On a tracked mower, each wheel axle carries one wheel either side of a frame member. This part holds the axle and spaces the wheels. Distances are from the middle of the axle.

- Axle: 19.95 mm diameter, passing right through.
- Bearings: the first inner ring on each side starts at 28 mm; it is 20 mm inside and 28.6 outside. End bolts clamp the rings against this part.
- Wheels: each has a lip with a 40 mm bore from 24 to 28 mm, which turns and mustn't touch.
- Six places: a steel beam 40 mm wide, its underside level with the axle's centre and cut with a 35 mm half-round saddle for this part.
- Two places: a 35 mm wide tube whose flat underside is 17.5 mm above the axle's centre, flanked by 3 mm plates whose 35.2 mm holes ring this part.
- Load: up to 2.8 kN on an axle, jolts included.
- Mud and wet grass; 2,400 a year.

The sleeve has two jobs with different diameters: a body that the frame can hold, and ends that touch only the bearings' inner rings.

The body is 35 mm in diameter, because the tube's underside lies 17.5 mm above the axle. It is 40 long, the beam's full width, so it can be welded along both sides. S235 bar welds readily.

The ends step down to 28 mm, just under the inner ring's 28.6, so they can't rub the seals or outer ring. They also leave 6 mm all round inside the wheel's turning lip. The overall length is 56 mm, which puts each end face exactly at its bearing.

The bore is reamed to 20 mm, giving the 19.95 axle 0.05 mm of clearance, so it slides out for repair. Welding can pull the bore out of true by as much, so it is reamed after the sleeve is welded in. It stays bare, so it is greased when the axle goes in, or rust would hold the axle fast. Both ends are turned, with a 0.5 mm outer chamfer. Bore and end faces are masked when the weldment is coated.

CAD program (CadQuery, mm):

```python
"""Axle sleeve."""

import cadquery as cq

EDGE = 0.5
WHEEL_GAP = 24
WHEEL_WALL = 4
WHEEL_BEARING = (20, 47, 14)  # 6204
SLEEVE_D, SLEEVE_END_D, SLEEVE_HALF = 35, 28, WHEEL_GAP + WHEEL_WALL
TUBE = 40


def make_axle_sleeve():
    return (
        cq.Workplane("XY")
        .cylinder(TUBE, SLEEVE_D / 2)
        .union(cq.Workplane("XY").cylinder(2 * SLEEVE_HALF, SLEEVE_END_D / 2))
        .faces("<Z or >Z")
        .edges()
        .chamfer(EDGE)
        .faces(">Z")
        .workplane()
        .hole(WHEEL_BEARING[0])
    )


result = make_axle_sleeve()
```
